Two outer panels give a toy forklift its body shape and tie its deck, tail wall and mast wall together. Design one panel to serve on either side. x runs forward from the front axle, y up from the table.

- The panel's inner face lies 34 mm from the vehicle's middle. The wheels' inner faces are at 38.5 mm and turn.
- Wheels: 55 mm diameter, at x = 0 and -112. Spacer tubes of 6 mm diameter on their axles cross the panel's plane at y = 27.5.
- Deck: 2.5 mm thick at y = 66.75, with 14 mm tabs at x = -84 and -17.5.
- Tail wall: 2.5 mm thick at x = -132.5, with a tab 15 mm high centred at y = 60.5.
- Mast wall: 2.5 mm thick at x = 3.75, with a tab 14 mm high centred at y = 63. Above y = 74.5 it widens to 37.5 mm from the vehicle's middle, so the panel may rise no higher than 74.5 there.
- A pallet travels up and down ahead of x = 45.
- Children carry the truck by these panels; it weighs about 3.5 N loaded.
- Pressed together without tools. 40,000 a year.

Between the inner face and the turning wheels there are 4.5 mm. A 2.5 mm card panel leaves 2 mm of that free, so it can reach down beside the tyres instead of being cut out round them. Die cutting gives outline and slots at once, and with printing on both faces one shape serves left and right.

The panel runs from x = -142 to 22.5 and from 34.5 to 74.5 mm up. That leaves over 8 mm of card behind the tail wall's slot and 17 mm ahead of the mast wall's. The front upper corner has a 14 mm radius and the rear one 6 mm. Between the wheels the lower edge rises to 43 mm.

Four slots, each 0.1 mm under its tab, hold the three neighbours. Two lie along the deck and two stand upright, so the panel can't shift either way. Above the deck's slots 6.5 mm of card remain. In a lift the deck's tabs press on the slots' lower edges, which have at least 26 mm of card beneath them. Even if one slot took all 3.5 N, the pressure would be 3.5 / (13.9 x 2.5) = 0.1 N/mm², which card bears easily.

The model, in build123d:

```python
"""Body side."""

from math import cos, radians, sin
from build123d import *

def turned(point, angle, origin=(0, 0)):
    """A point turned about zero, then moved to origin."""
    c, s = cos(radians(angle)), sin(radians(angle))
    return origin[0] + point[0] * c - point[1] * s, origin[1] + point[0] * s + point[1] * c


def at(seat, along, beside=0):
    """The point so far along a seat and so far to its left."""
    return turned((along, beside), seat[2], seat[:2])


T = 2.5  # printed paperboard
GRIP = 0.1  # a slot is so much smaller than its tab
TAIL = (-132.5, 0, 90)
TAIL_TABS = [(60.5, 15)]
TRUCK_DECK = (0, 66.75, 0)
TRUCK_DECK_TABS = [(-84, 14), (-17.5, 14)]
BODY_TOP = 74.5
BODY_SIDE = [(-142, BODY_TOP, 6), (-142, 44, 3), (-128, 34.5), (-80, 34.5, 2), (-60, 43, 2), (-30, 43, 2), (-18, 34.5), (18.5, 34.5), (22.5, 38, 1), (22.5, BODY_TOP, 14)]
MAST_BACK = (3.75, 0, 90)
MAST_BACK_TABS = [(63, 14)]


def rounded(corners):
    """The face inside the corners."""
    with BuildSketch() as face:
        Polygon(*[c[:2] for c in corners], align=None)
        for x, y, *radius in corners:
            if radius:
                fillet(face.vertices().sort_by_distance((x, y, 0))[0], radius[0])
    return face.sketch


def on(seat, along=0):
    return Pos(*at(seat, along)) * Rot(0, 0, seat[2])


def slots(seat, places, width=T):
    """Slots along a seat, for tabs to be pressed into."""
    for along, length in places:
        with Locations(on(seat, along)):
            Rectangle(length - GRIP, width - GRIP, mode=Mode.SUBTRACT)


with BuildPart() as side:
    with BuildSketch():
        add(rounded(BODY_SIDE))
        slots(TRUCK_DECK, TRUCK_DECK_TABS)
        slots(TAIL, TAIL_TABS)
        slots(MAST_BACK, MAST_BACK_TABS)
    extrude(amount=T / 2, both=True)

result = side.part
```
